We need a small stop that keeps a workpiece carrier on its two centring pins when press nozzles draw away from it. Three sit along each rail of a conveyor.

Datum: y from the conveyor's centre line, z from the rail's top. The rail is 12 wide, from y 104 to 116, with two M3 threads at y 110, 40 apart, for each stop. The raised carrier's edge is at y 103.5 and its top at z -1. It must not touch in normal work, because load cells under it weigh the press force. Keep clear of the modules, which reach y 78.

The nozzles are held by magnets, so the pull is small: take 30 N on one stop. Clean, dry hall. 150 a year.

A flat lip on the rail's top is enough, since that face already lies 1 mm above the carrier. I cut it from 2 mm stainless 304 by laser, so it needs no bend and no coating, and tumble it to take off the burr.

It is 20 wide. Its outer edge is flush with the rail and its inner edge is at y 96, so it covers 7.5 mm of the carrier and stays 18 mm from the modules. At 76 long it has 18 mm beyond each screw. The two holes are 3.4 for M3, and the corners are rounded to 2.

Under 30 N at the inner edge the lip bends most at the screw line, 14 mm away: 420 N mm on 46 mm³ is about 9 MPa, which is very little for this steel.

The part in FreeCAD (millimetres):

```python
"""Hold down. The origin is the middle of its underside, 106 from the conveyor's centre line and level with the rail's top; y points outward."""

import FreeCAD as App
import Part
from FreeCAD import Vector


def pm(size, about=0):
    return (about - size, about + size)


CLEARANCE = {2: 2.4, 3: 3.4, 4: 4.5, 5: 5.5, 6: 6.6, 8: 9, 10: 11, 12: 13.5}
RAIL_T = 12
LIP_SIZE = (76, 20, 2)
LIP_SCREWS = pm(20)


def slab(size, r):
    """A box that stands centred on z = 0; r rounds the four edges that run along z."""
    box = Part.makeBox(*size, Vector(-size[0] / 2, -size[1] / 2, 0))
    upright = [e for e in box.Edges if e.BoundBox.ZLength > size[2] / 2]
    return box.makeFillet(r, upright)


def clear(m, point, depth):
    """A clearance hole."""
    return Part.makeCylinder(CLEARANCE[m] / 2, depth, point)


lip = slab(LIP_SIZE, 2)
for x in LIP_SCREWS:
    lip = lip.cut(clear(3, Vector(x, LIP_SIZE[1] / 2 - RAIL_T / 2, 0), LIP_SIZE[2]))

result = lip
Part.show(result)
```
